- A 2.7 m side scan array tilts about a lengthwise axis between end pivots. This part holds the array's middle, so that it cannot bow, and follows the tilt.
- Datum: the tilt axis. The flat back of the array's stainless tray lies 21 mm inboard of it and is 58 mm high; the part is fixed there.
- A fixed frame plate beside it has an arc slot of 85 mm radius about the axis, for a 10 mm shoulder screw with an M8 thread. At a tilt of 12° the screw stands level with the axis.
- Tilt range 7° to 20°.
- Load at the screw: up to 330 N along the arm, in or out; across the arm the screw slides freely in the slot. The middle of the frame plate's thickness lies up to 20 mm aside of the middle of this part's.
- Under water, close to other stainless steel.
- Six a year.

This is a short arm from the tray's back to the slot, so a flat plate is enough. I cut it by laser from 9.53 mm stainless 316, the tray's own metal, and weld it on.

The screw's hole lies 85 mm from the tilt axis, 12° below the array's own middle line. Over the tilt range the arm then swings from 5° below level to 8° above it, as the slot asks. The hole takes the M8 thread directly, and the 13 mm radius round it leaves 9 mm of metal.

The outline tapers towards the screw and is cut off square where it meets the tray, about 36 mm high. The slot pushes along the arm, but up to 20 mm aside of it, and so bends the plate flatwise. That is worst beside the hole, where 18 mm of width is left: 330 N × 20 mm over 18 × 9.53²/6 mm³, or 24 MPa. The plate is thus far stronger than it need be; its thickness gives the thread its length and the weld a good edge.

The model, in CadQuery:

```python
"""Array steady. Its screw runs in an arc slot of the fixed frame plate, and keeps the array from bowing."""

import math
import cadquery as cq


def sin(degrees):
    return math.sin(math.radians(degrees))


def cos(degrees):
    return math.cos(math.radians(degrees))


PLATE = 9.53
ARRAY_DEEP = 42
ARRAY_HIGH = 58
STEADY_R = 85
STEADY_DROP = 12


def belt(first, first_r, second, second_r):
    """The outline of a belt round two circles."""
    dx, dy = second[0] - first[0], second[1] - first[1]
    along = math.degrees(math.atan2(dy, dx))
    lean = math.degrees(math.acos((first_r - second_r) / math.hypot(dx, dy)))

    def rim(center, r, angle):
        return (center[0] + r * cos(angle), center[1] + r * sin(angle))

    return (
        cq.Workplane("XZ")
        .moveTo(*rim(first, first_r, along - lean))
        .threePointArc(rim(first, first_r, along + 180), rim(first, first_r, along + lean))
        .lineTo(*rim(second, second_r, along + lean))
        .threePointArc(rim(second, second_r, along), rim(second, second_r, along - lean))
        .close()
    )


pin = (-STEADY_R * cos(STEADY_DROP), -STEADY_R * sin(STEADY_DROP))
steady = (
    belt((0, 0), 19, pin, 13)
    .moveTo(*pin)
    .circle(8 / 2)
    .extrude(PLATE / 2, both=True)
    .cut(cq.Workplane("XY").box(ARRAY_DEEP, 2 * PLATE, ARRAY_HIGH))
)

result = steady
```
